Close the top of the robot's sensor cap. The cap's wall is a cylinder of 5052 aluminium, 2 mm thick, with an outer radius of 154 mm and a flat upper edge, and your part is joined to it for good. Nothing is fixed to the part, inside or out.

When the robot is serviced, a ring with a 314 mm bore is lowered over the cap from above, by hand, and it should find its way without catching. The same 100 N knock that we allow on the tower may land in the middle of the top. The surface is wiped with disinfectant and is the first thing that people see, so no joint should show. Keep it light, since it is the highest piece on the robot. Yearly number: 200.

A flat disc is enough, laser cut from the wall's own alloy so that the two weld well. It is 308 mm across and lies on the wall's upper edge. Set inside the wall, it would leave a groove to wipe; on top, the weld runs round the outside and can be ground flush.

I choose 2 mm, like the wall, so both edges melt evenly. With 100 N on a 20 mm patch in the middle, the disc dips 0.9 mm if the wall holds its rim stiffly and 2.2 mm if it does not, and sees at most some 55 MPa. That leaves no dent, and it needs no ribs. The disc weighs 0.4 kg.

The upper rim has a 0.5 mm chamfer. It takes the sharpness off, and with 3 mm of room all round it helps the ring over the edge. White powder coat goes on after welding and covers the joint.

The part in build123d (millimetres):

```python
"""Cap lid. It lies on the wall's edge."""

from build123d import *

PLATE_EDGE = 0.5
CAP_R = 154
CAP_T = 2


def rims(builder, d):
    return builder.edges().filter_by(GeomType.CIRCLE).filter_by(lambda e: abs(2 * e.radius - d) < 1e-3).sort_by(Axis.Z)


def break_edges(edges, size):
    """A size of 0 leaves the piece as the laser cuts it."""
    if size:
        chamfer(edges, size)


edge = PLATE_EDGE

with BuildPart() as lid:
    with BuildSketch():
        Circle(CAP_R)
    extrude(amount=CAP_T)
    break_edges(rims(lid, 2 * CAP_R)[-1], edge)

result = lid.part
```
